Air has to be pulled through a chiller's condenser to carry off about 1,280 W. This part is the bladed wheel that moves it. Axial distances are from the face of the hub on which it sits, and the air flows towards the motor.
- The hub has a 14 mm spigot, 1.2 mm long, and takes three 3 mm rivets on a 32 mm circle.
- The motor gives 16 W at 1,550 rpm and turns clockwise, seen from the condenser.
- The condenser's fins are 21 mm in front of the hub's face, and the motor begins 43 mm behind it.
- A shroud plate 30 mm behind the face has a 208 mm round opening. The wheel is put in through it, already on its motor.
- It must run smoothly for years in warm, dusty air.
- Yearly need: 3,000.

Three thousand wheels a year don't pay for a press tool that forms curved blades. This one is cut by laser from a single 1.2 mm aluminium sheet, and each of its five flat blades gets one straight bend of 28°. Aluminium keeps it light and doesn't rust.

A 52 mm disc in the middle has a 14.2 mm hole for the spigot and three 3.1 mm rivet holes. From it five flat arms run outward. Each continues to the tip as a strip 12 mm wide, and the blade is bent up from that strip, so the fold stiffens it along its whole length. The blades' slanted edges leave room for the next arm, so all five fit in one blank.

The wheel is about 199 mm across. It passes the 208 mm opening with 4 mm to spare all round. Its tips move at π × 0.199 × 1,550 / 60 = 16 m/s, so the wheel is balanced after bending. It is about 34 mm deep and stays clear of fins and motor.

CAD program (CadQuery, mm):

```python
"""Fan blade. The hub's face is at z = T, and +Z points to the motor."""

from math import cos, radians, sin, tan
import cadquery as cq

T = 1.2
R = 2
BLADES = 5
BLADE_ANGLE = 28
RIVET_HOLE = 3.1

a = radians(BLADE_ANGLE)

# A bent strip: the sloping blade and its flat foot
strip = (
    cq.Workplane("YZ")
    .workplane(offset=32)
    .polyline(
        [
            (-90 * cos(a), 90 * sin(a)),
            (0, 0),
            (12, 0),
            (12, T),
            (T * tan(a / 2), T),
            (-90 * cos(a) + T * sin(a), 90 * sin(a) + T * cos(a)),
        ]
    )
    .close()
    .extrude(98 - 32)
    .edges(cq.selectors.NearestToPointSelector((65, 0, 0)))
    .fillet(R + T)
    .edges(cq.selectors.NearestToPointSelector((65, T * tan(a / 2), T)))
    .fillet(R)
)

# The blade's outline, square to the sloping sheet
outline = (
    cq.Sketch()
    .polygon([(32, 20), (32, -36), (68, -84), (98, -22), (98, 20), (32, 20)])
    .vertices("not >Y")
    .fillet(14)
)
trim = (
    cq.Workplane(cq.Plane(origin=(0, 0, 0), xDir=(1, 0, 0), normal=(0, sin(a), cos(a))))
    .placeSketch(outline)
    .extrude(20, both=True)
)

arm = (
    cq.Workplane("XY")
    .polyline([(0, 1), (46, 1), (46, 12), (32, 18), (0, 18)])
    .close()
    .extrude(T)
)
blade = strip.intersect(trim).union(arm)

p = cq.Workplane("XY").circle(26).extrude(T)
for k in range(BLADES):
    p = p.union(blade.rotate((0, 0, 0), (0, 0, 1), 360 / BLADES * k))

result = (
    p.pushPoints([(0, 0)])
    .circle(14.2 / 2)
    .cutThruAll()
    .polarArray(16, 0, 360, 3)
    .circle(RIVET_HOLE / 2)
    .cutThruAll()
)
```
